- Hinge pin of a drone's folding arm; the arm swings 80° by hand.
- The fork outside is 28 mm wide, with a 21 mm gap and 5 mm H7 bores through both cheeks.
- Between the cheeks, the arm's tail turns on two plastic bushes of 5 mm bore. Over their flanges they are 20.94 mm wide, and their barrels start 1 mm inside the flange faces.
- The hinge's friction must be adjustable by pulling the cheeks on to the flanges. M3 x 6 screws with 0.5 mm washers are used at this hinge.
- Full thrust puts 340 N across the pin.
- Outdoors. 1,200 a year.

I turn this pin from 303 stainless: it doesn't rust in the bushes and it cuts and taps easily. Its diameter is 4.96 mm, a sliding fit in the 5 mm bores.

The length does the adjusting. At 27.6 mm the pin is 0.4 mm shorter than the fork is wide, so the end screws and washers bear on the cheeks and draw them in. Only 0.06 mm has to close before the bush flanges are gripped.

Each end has an M3 thread 6.5 mm deep, enough for a 6 mm screw less its washer. The threads reach past the cheeks, so I check the hollow section. Each cheek takes 170 N on 12.2 mm², or 14 MPa in shear. With about 4 mm between the middles of cheek and bush, bending gives some 70 MPa, well under the steel's yield. Chamfers of 0.3 mm lead the pin through the bushes.

The model, in build123d:

```python
"""Pivot pin."""

from build123d import *

M3 = 3
SHORT_TAP = 6.5
EDGE = 0.3
PIVOT_D, PIVOT_PLAY, PIVOT_TAKE_UP = 5, 0.04, 0.4
FORK_W = 28
PIVOT_L = FORK_W - PIVOT_TAKE_UP
ABOVE = (Align.CENTER, Align.CENTER, Align.MIN)

with BuildPart() as pin:
    Cylinder((PIVOT_D - PIVOT_PLAY) / 2, PIVOT_L)
    chamfer(pin.edges().filter_by(GeomType.CIRCLE), EDGE)
    with Locations((0, 0, -PIVOT_L / 2), (0, 0, PIVOT_L / 2 - SHORT_TAP)):
        Cylinder(M3 / 2, SHORT_TAP, align=ABOVE, mode=Mode.SUBTRACT)

result = pin.part
```
